- Sits inside a robot boom at its shoulder pivot and joins the two shaft ends on which the boom turns.
- The boom is a sheet channel, walls 2 mm thick and 88 mm apart inside, floor 20 mm below the pivot axis. The bends between floor and walls have an inside radius of 2 mm. Leads cross 24 mm above the axis.
- Each shaft end has a flange against the wall's outside and a spigot, 19.96 mm across, that reaches 5 mm from the flange through the wall and inward.
- Each flange brings four M4 screws and two 4 mm dowels, all on a circle of 31.5 mm. The dowels lie fore and aft of the axis, the screws at 45 degrees to them. The dowels reach 10 mm past the wall, and run in 4.1 mm holes in flange and wall.
- The gearmotor turns one shaft only, with 35 N m at peak, both ways. Both walls must follow.
- 10 a year.

Torque comes in at one end and has to reach both walls, so I fill the 88 mm between them with one stiff tube. It is turned from 6061 bar, and the ends are drilled in a jig.

The outside is 39.5 mm, as large as the floor at 20 mm allows, with 0.25 mm left. That puts 2 mm of metal outside the M4 threads. The bore is reamed to 20 mm right through, so both spigots are centred by the same hole and the two shafts line up.

The screws' grip carries the torque first, as the dowels have 0.1 mm of play in flange and wall. 35 N m at 15.75 mm is 2.2 kN; with a friction of 0.15 that asks for 3.7 kN from each of the four screws, which an M4 of class 8.8 just gives when it is fully tightened. The dowels catch a slip: even the whole 35 N m on two of them is 1.1 kN each. Over 10 mm of a 4 mm hole that presses with 28 MPa on average, which 6061 bears well. They are a press fit here. The M4 threads, 12 mm deep, clamp the sheet between flange and root. The outer edges have chamfers of 1.9 mm.

The channel's bends set the size of those chamfers. The bends begin 18 mm below the axis. With chamfers of 1.2 mm the end faces would reach 18.55 mm down, and their edges would bite 0.07 mm into the sheet, so the walls couldn't lie flat. With 1.9 mm the end faces reach 17.85 mm down, which clears the bends by 0.15 mm and still leaves 0.1 mm of flat outside the M4 threads.

The part in CadQuery (millimetres):

```python
"""Boom root. Spans the channel at the pivot and takes both stub shafts."""

import math
import cadquery as cq


def polar(radius, angle):
    return radius * math.cos(math.radians(angle)), radius * math.sin(math.radians(angle))


def circle_of(radius, count, start=0):
    return [polar(radius, start + 360 * k / count) for k in range(count)]


PITCH = {2: 0.4, 3: 0.5, 4: 0.7, 5: 0.8, 6: 1, 8: 1.25}
LEAD_IN = 0.5
BOOM_HALF = 46
BOOM_SHEET = 2
ROOT_D, ROOT_BORE, ROOT_SCREWS, ROOT_DOWELS = 39.5, 20, circle_of(15.75, 4, 45), circle_of(15.75, 2)
ROOT_CHAMFER = 1.9  # keeps the end faces off the channel's bends, and just outside the threads
PIN_PRESS = 3.97


def tapped(work, points, thread, depth):
    """Blind threads, with the core hole two pitches deeper."""
    work = work.pushPoints(points).hole(thread, depth)
    return work.pushPoints(points).hole(round(thread - PITCH[thread], 1), depth + 2 * PITCH[thread])


BOOM_IN = BOOM_HALF - BOOM_SHEET

root = (
    cq.Workplane("XY")
    .circle(ROOT_D / 2)
    .circle(ROOT_BORE / 2)
    .extrude(BOOM_IN, both=True)
    .edges(cq.selectors.RadiusNthSelector(-1))
    .chamfer(ROOT_CHAMFER)
    .edges(cq.selectors.RadiusNthSelector(0))
    .chamfer(LEAD_IN)
)
for end in (">Z", "<Z"):
    root = tapped(root.faces(end).workplane(origin=(0, 0, 0)), ROOT_SCREWS, 4, 12)
    root = root.pushPoints(ROOT_DOWELS).hole(PIN_PRESS, 10)
    root = root.pushPoints(ROOT_DOWELS).hole(PIN_PRESS - 0.17, 12)

result = root
```
